- Ties four uprights together over a goods bay, and carries the robot's head.
- Datum: robot's centre on the floor, front toward -y, mm.
- Uprights 20 square end at z 800, at (±165, ±70), with M5 threads. Cables climb the rear faces of the rear pair.
- The bay's box below reaches x ±145, y 171 and z 883.
- The head, about 2 kg, stands on M4 posts from z 888 at (±104, -50) and (±101, 83). A push of 30 N may act on it.
- The bay's front flange lies against plane y -66, with M4 screws at (±60), z 899.
- Side shells rest at z 802 with M4 screws at (±186, ±44); their inside radius is 206.
- A rear hatch seats at y 178, M4 at (±45), z 785.
- A lamp 22 wide comes up at (0, 10).
- A lift radio of 45 g stands at z 888, with M3 screws at (-105, 0) and (-45, 0).
- Weight this high should be small. 2,000 a year.

The bay rises 83 above the uprights' ends, so a flat plate can't join them. The piece is a hat: brims on the uprights at z 800, walls at x ±148 beside the bay, and a crown whose top at z 888 takes the head's posts.

2 mm 5052 aluminium bends well and keeps weight low up here. A sideways push of 30 N bends the 139 wide walls to about 30 × 84 / 2 / 93 = 14 MPa.

A flange turned up at the front meets the bay's flange, and one turned down at the rear takes the hatch. Pressed-in nuts give both, and the shells and the radio, a thread that thin aluminium can't.

The brims end at y ±78, 2 inside the uprights' faces, so that cables don't rub on a cut edge. A 28 hole clears the lamp, and pairs of slots hold cable ties.

The part in CadQuery (millimetres):

```python
"""Head plate. A hat over the bay: its brims lie on the uprights, its crown carries the cap."""

import cadquery as cq

WALL = 3
SILL_Z = 628
SIDES = (1, -1)
CLEAR = {3: 3.4, 4: 4.5, 5: 5.5, 6: 6.6}
CLINCH_HOLE = {3: 4.2, 4: 5.4, 5: 6.4}
UPRIGHT, UPRIGHT_X, UPRIGHT_Y, HEAD_Z, CROWN_Z, SHEET_T = 20, 165, 70, 800, 886, 2
LUG_X = 186
LUG_TOP_Y = 44
HATCH_SEAT_Y, HATCH_SCREW_X, HATCH_SCREW_Z = 178, 45, (608, 785)
BAY_FRONT = -69
BAY_W = 284
LINER_SCREWS = ((118, SILL_Z - 18), (60, CROWN_Z + 13))  # x, z
CROWN_TIES = {"trunk": (112, 108, 0), "lamp": (45, 50, 45), "network": (-112, 112, 45)}
CAP_POSTS = ((104, -50, 25), (101, 83, 60))  # x, y, length of the standoff
RADIO_AT = (-75, 0)
RADIO_SCREWS = 60
LAMP_Y = 10
LAMP_HOLE = 22


def corners(w, h):
    return [(s * w / 2, t * h / 2) for t in SIDES for s in SIDES]


def paired(points):
    return [(s * x, y) for x, y in points for s in SIDES]


UPRIGHTS = corners(2 * UPRIGHT_X, 2 * UPRIGHT_Y)
RADIO_HOLES = [(RADIO_AT[0] + s * RADIO_SCREWS / 2, RADIO_AT[1]) for s in SIDES]


def facing(y):
    """The upright plane at y, with the product's x and z as its axes."""
    return cq.Plane.XZ(origin=(0, y, 0))


def bent(plane, points, t, width):
    """A strip bent at each inner point of its middle line, inner radius t, centred on the plane."""
    line = [cq.Vector(*p) for p in points]
    normals = [(b - a).normalized().cross(cq.Vector(0, 0, t / 2)) for a, b in zip(line, line[1:])]
    steps = [normals[0], *((a + b) / (1 + a.dot(b) / a.dot(a)) for a, b in zip(normals, normals[1:])), normals[-1]]
    outline = [p + s for p, s in zip(line, steps)] + [p - s for p, s in zip(line, steps)][::-1]
    strip = cq.Workplane(plane).workplane(offset=-width / 2).polyline(outline).close().extrude(width)
    for before, corner, step in zip(line, line[1:-1], steps[1:]):
        inward = step if step.dot(before - corner) > 0 else step * -1
        for place, radius in ((corner + inward, t), (corner - inward, 2 * t)):
            at = plane.toWorldCoords(place).toTuple()
            strip = strip.edges(cq.selectors.NearestToPointSelector(at)).fillet(radius)
    return strip


def holes(plane, d, places, reach=8):
    """Cutters for round holes of diameter d through a wall at the plane."""
    return cq.Workplane(plane).pushPoints(places).circle(d / 2).extrude(reach, both=True)


def tie_slots(z, tie, t):
    """A pair of slots that leaves a bar for a cable tie."""
    x, y, way = tie
    return (
        cq.Workplane("XY", origin=(x, y, z))
        .transformed(rotate=(0, 0, way))
        .rarray(1, t + 5, 1, 2)
        .slot2D(t + 5, t)
        .extrude(8, both=True)
    )


def level(z):
    return cq.Plane.XY(origin=(0, 0, z))


t, top, brim, side = SHEET_T, CROWN_Z + SHEET_T / 2, HEAD_Z + SHEET_T / 2, BAY_W / 2 + WALL + 3
front, rear = BAY_FRONT + WALL + t / 2, HATCH_SEAT_Y - t / 2
start, end = front + 4, UPRIGHT_Y + UPRIGHT / 2 - 2  # the brims end inside the uprights' faces, clear of the trunks that run up these
half = [(side - 4, start), (side - 4, 112), (70, rear - 4)]

crown = cq.Workplane(level(CROWN_Z)).polyline(half + [(-x, y) for x, y in half[::-1]]).close().extrude(t)
wing = (
    cq.Workplane(level(HEAD_Z))
    .polyline([(side + 8, -end), (178, -end), (196, -54), (196, 54), (178, end), (side + 8, end)])
    .close()
    .extrude(t)
)
hat = bent(
    facing((start + end) / 2),
    [(-side - 12, brim), (-side, brim), (-side, top), (side, top), (side, brim), (side + 12, brim)],
    t,
    end - start,
)

plate = (
    hat.union(crown)
    .union(wing)
    .union(wing.mirror("YZ"))
    .union(bent(cq.Plane.YZ(), [(front + 8, top), (front, top), (front, LINER_SCREWS[1][1] + 8)], t, 150))
    .union(bent(cq.Plane.YZ(), [(rear - 8, top), (rear, top), (rear, HATCH_SCREW_Z[1] - 10)], t, 120))
    .cut(holes(level(HEAD_Z), CLEAR[5], UPRIGHTS))
    .cut(holes(level(HEAD_Z), CLINCH_HOLE[4], corners(2 * LUG_X, 2 * LUG_TOP_Y)))
    .cut(holes(level(CROWN_Z), CLEAR[4], paired([p[:2] for p in CAP_POSTS])))
    .cut(holes(level(CROWN_Z), CLINCH_HOLE[3], RADIO_HOLES))
    .cut(holes(level(CROWN_Z), LAMP_HOLE + 6, [(0, LAMP_Y)]))
    .cut(holes(facing(front), CLINCH_HOLE[4], paired(LINER_SCREWS[1:])))
    .cut(holes(facing(rear), CLINCH_HOLE[4], paired([(HATCH_SCREW_X, HATCH_SCREW_Z[1])])))
)
for tie in CROWN_TIES.values():
    plate = plate.cut(tie_slots(CROWN_Z, tie, 3))

result = plate
```
